The front right foot and nose guard of a 249 g quadcopter; a mirrored one sits on the left. It also holds one side of the radio antenna. Datum: the axis of the camera cage's lower cross screw.

- Ground is 10.15 mm below; the craft stands on this part.
- A 2 mm side plate, rounded to 3.5 mm about the screw, has its outer face 12 mm from the craft's centreline. A 5 mm standoff on the screw's axis runs inward from its inner face.
- The M3 button head is 5.7 mm across and 1.65 mm high. It clamps on a metal spacer, 4.5 mm across and 1.2 mm long, that passes through this part.
- The antenna lies crosswise, 3.4 mm ahead and 3.3 mm below. Its rod is 1.5 mm, its tips are 2.9 mm, and its hub reaches 7 mm from the centreline.
- A nose drop from 1 m brings 2.4 J, shared by the pair.
- Grass and grit; 100 a year.

A shape with a pocket, a slit and a stepped hole suits filament printing at this volume. It is printed in PETG with its flat outer face on the bed.

The nose reaches about 8 mm ahead of the screw, so the ground meets plastic before plate or antenna. Behind it a 2.6 mm cheek covers the side plate's corner, which lies in a pocket with 0.1 mm of play. The underside reaches the ground line.

The screw's hole is 4.6 mm, for the spacer, so the screw clamps on metal and the plastic can't creep loose. A 6.2 mm recess, 1.4 mm deep, shelters most of the head. It opens on the print bed, so its 0.8 mm ledge is printed on a small support, which is then picked out.

That hole is also the antenna's way in. The 2.9 mm tip passes through it, and the rod slides along a 1.7 mm slit to its seat. Spacer and screw then close the way out. The inner face stops 7.2 mm from the centreline, clear of the hub.

PETG is stiff and passes on more shock than a rubbery plastic; the drop has to be tried.

The model, in FreeCAD:

```python
"""Chin bumper right. Outer face down, from the middle of the camera: x is backward, y up and z toward the craft's centreline. The brief's datum, the axis of the lower cross screw, is at x -16.73, y -9.85. The T antenna's tip goes through the screw hole, and its rod along the slit to its seat."""

import math
import FreeCAD as App
import Part
from FreeCAD import Vector

PLATE_T = 2
STANDOFF_L = 20
SKID_H = 3  # the bumpers stand this far below the bottom plate
ARM_Z = SKID_H + PLATE_T
TOP_Z = ARM_Z + STANDOFF_L
ROOF_Z = TOP_Z + PLATE_T
SLOT_PLAY = 0.1  # in all across the spacer's hole, a side in the pocket and the slit
TOP_HALF = [(-34, 0, 1.5), (-40, 6, 1), (-40, 14.5, 1.5), (-23, 14.5, 1.5), (-20.5, 12, 1.5), (-8, 12, 1.5), (-4.5, 14.5, 2), (-1, 12, 1.5), (14.5, 12, 2),
            (19, 18.5, 3), (25, 18.5, 3), (29.5, 12, 2), (58, 12, 10), (66.5, 14, 4), (71, 9, 3.5), (67.5, 4.5, 3), (58, 0, 1.5)]
CAGE_X = -56.5
CAGE_Z = 20
CAGE_TILT = 25
UPPER_BAR = (13, 16)
LOWER_BAR = (11, -16)
CAGE_RIM = 3.5  # plate round each cross standoff
CAGE_TOP_V = UPPER_BAR[1] + CAGE_RIM
TOP_FRONT_X = TOP_HALF[1][0]
CAGE_BACK_X = TOP_FRONT_X - SLOT_PLAY
LOWER_TAB = (-51, -46)
UPPER_TAB = (-29, -24.5)
NOSE_HOOK_X = -58  # the side plate hooks into a notch in the bottom plate's nose
CAGE_NIP = 0.04  # the shoulder stands this much over the standoffs, so that the top plate clamps the cage
CAGE_FOOT_X = -31  # the foot reaches back under the shoulder
CAGE_WAIST = [(UPPER_TAB[1], TOP_Z - 4.5, 1), (-42.5, ARM_Z + 10, 3), (-42.5, ARM_Z + 4, 3), (CAGE_FOOT_X, ARM_Z + 2, 1), (CAGE_FOOT_X, ARM_Z, 0.5)]
LUG_NOTCH = (3.6, 1.5)  # long and deep, at the front of the shoulder
CHIN_OUTLINE = [(-81, 11, 1), (-81.5, 4.5, 1), (-75.5, 1, 1), (-68, 0, 3), (-63, 0, 2), (-63, 9.5, 2), (-66.5, 13, 2), (-74.5, 14.5, 1)]
CHIN_NOSE_X = -73.5  # behind this, above the screw's axis, only the cheek is left
CHIN_CHEEK_T = 2.6
CHIN_CHAMFER = 0.6
CHIN_INNER_Y = 7.2
SPACER = (4.5, 1.2)  # diameter and length; it carries a screw's clamp through the seat of a bumper
SPACER_HOLE_D = SPACER[0] + SLOT_PLAY
T_ANTENNA_AT = (-76.6, 6.8)  # its hub lies against the lower cage standoff
T_ANTENNA_D = 1.5
HEAD_POCKET_D = 6.2  # for ISO 7380 M3


def outline(corners):
    """A face through corners (x, y, radius), each rounded by its radius."""
    points, arcs = [Vector(x, y, 0) for x, y, _ in corners], []
    for k, (p, corner) in enumerate(zip(points, corners)):
        a, b = (points[k - 1] - p).normalize(), (points[(k + 1) % len(points)] - p).normalize()
        half, r = a.getAngle(b) / 2, corner[2]
        if half < math.radians(89.9):
            arcs.append((p + a * (r / math.tan(half)), p + (a + b).normalize() * (r * (1 / math.sin(half) - 1)), p + b * (r / math.tan(half))))
    edges = []
    for (start, middle, end), following in zip(arcs, arcs[1:] + arcs[:1]):
        if (end - start).Length > 1e-6:
            edges.append(Part.Arc(start, middle, end).toShape())
        edges.append(Part.LineSegment(end, following[0]).toShape())
    return Part.Face(Part.Wire(edges))


def polar(r, degrees):
    return r * math.cos(math.radians(degrees)), r * math.sin(math.radians(degrees))


def sight(u, v):
    """A place in the cage as (x, z) from the middle of the camera."""
    c, s = polar(1, CAGE_TILT)
    return -u * c + v * s, u * s + v * c


def from_cage(corners):
    """Corners given in the product's (x, z), from the middle of the camera."""
    return [(x - CAGE_X, z - CAGE_Z, r) for x, z, r in corners]


def cage_outline(grow=0.0):
    """The camera plate's outline from the middle of the camera; grow moves its front edge and the edge under its nose outward."""
    rim, upper, lower = CAGE_RIM + grow, Vector(*sight(*UPPER_BAR), 0), Vector(*sight(*LOWER_BAR), 0)
    back_u = (CAGE_TOP_V * polar(1, CAGE_TILT)[1] - (CAGE_BACK_X - CAGE_X)) / polar(1, CAGE_TILT)[0]
    heel = Vector(NOSE_HOOK_X - 5 - CAGE_X, SKID_H - CAGE_Z, 0)
    turned = lambda v, degrees: App.Rotation(Vector(0, 0, 1), degrees).multVec(v)
    front = turned((upper - lower).normalize(), 90)
    under = turned((heel - lower).normalize(), -math.degrees(math.acos(CAGE_RIM / (heel - lower).Length)))
    corner = lambda centre, a, b: centre + (a + b) * (rim / (1 + a.dot(b)))
    nose_top, nose_bottom = corner(upper, front, Vector(*sight(0, 1), 0)), corner(lower, front, under)
    heel = heel + under * grow
    shoulder, notch_x, notch_z = TOP_Z + CAGE_NIP, CAGE_BACK_X + LUG_NOTCH[0], TOP_Z - LUG_NOTCH[1]
    return [(nose_top.x, nose_top.y, rim), (*sight(back_u, CAGE_TOP_V), 2),
            *from_cage([(CAGE_BACK_X, notch_z, 1), (notch_x, notch_z, 1), (notch_x, shoulder, 0.3), (UPPER_TAB[0], shoulder, 0), (UPPER_TAB[0], ROOF_Z, 0.5),
                        (UPPER_TAB[1], ROOF_Z, 0.5), *CAGE_WAIST,
                        (LOWER_TAB[1], ARM_Z, 0), (LOWER_TAB[1], SKID_H, 0.5), (LOWER_TAB[0], SKID_H, 0.5), (LOWER_TAB[0], ARM_Z, 0),
                        (NOSE_HOOK_X, ARM_Z, 0), (NOSE_HOOK_X, SKID_H, 0.5)]),
            (heel.x, heel.y, 1), (nose_bottom.x, nose_bottom.y, rim)]


tall = STANDOFF_L / 2 + PLATE_T + CHIN_CHEEK_T - CHIN_INNER_Y
up = Vector(0, 0, tall)
bar, rod = Vector(*sight(*LOWER_BAR), 0), Vector(T_ANTENNA_AT[0] - CAGE_X, T_ANTENNA_AT[1] - CAGE_Z, 0)

bumper = outline(from_cage(CHIN_OUTLINE)).extrude(up)
bumper = bumper.makeChamfer(CHIN_CHAMFER, [e for e in bumper.Edges if abs(e.Vertexes[0].Z - e.Vertexes[-1].Z) < 1e-6])

# room for the camera plate's corner
room = outline(cage_outline(SLOT_PLAY)).extrude(up)
room.translate(Vector(0, 0, CHIN_CHEEK_T))
behind = Part.makeBox(20, 20, tall, Vector(CHIN_NOSE_X - CAGE_X, bar.y, CHIN_CHEEK_T))
bumper = bumper.cut(room).cut(behind).removeSplitter()

hole = Part.makeCylinder(SPACER_HOLE_D / 2, tall, bar)
slit_r = T_ANTENNA_D / 2 + SLOT_PLAY
along = (rod - bar).normalize() * slit_r
side = Vector(-along.y, along.x, 0)
slit = Part.Face(Part.Wire([
    Part.LineSegment(bar + side, rod + side).toShape(),
    Part.Arc(rod + side, rod + along, rod - side).toShape(),
    Part.LineSegment(rod - side, bar - side).toShape(),
    Part.LineSegment(bar - side, bar + side).toShape(),
])).extrude(up)
bumper = bumper.cut(hole).cut(slit)

pocket_h = CHIN_CHEEK_T - SPACER[1]
bumper = bumper.cut(Part.makeCylinder(HEAD_POCKET_D / 2, 2 * pocket_h, bar - Vector(0, 0, pocket_h)))

result = bumper.removeSplitter()
Part.show(result)
```
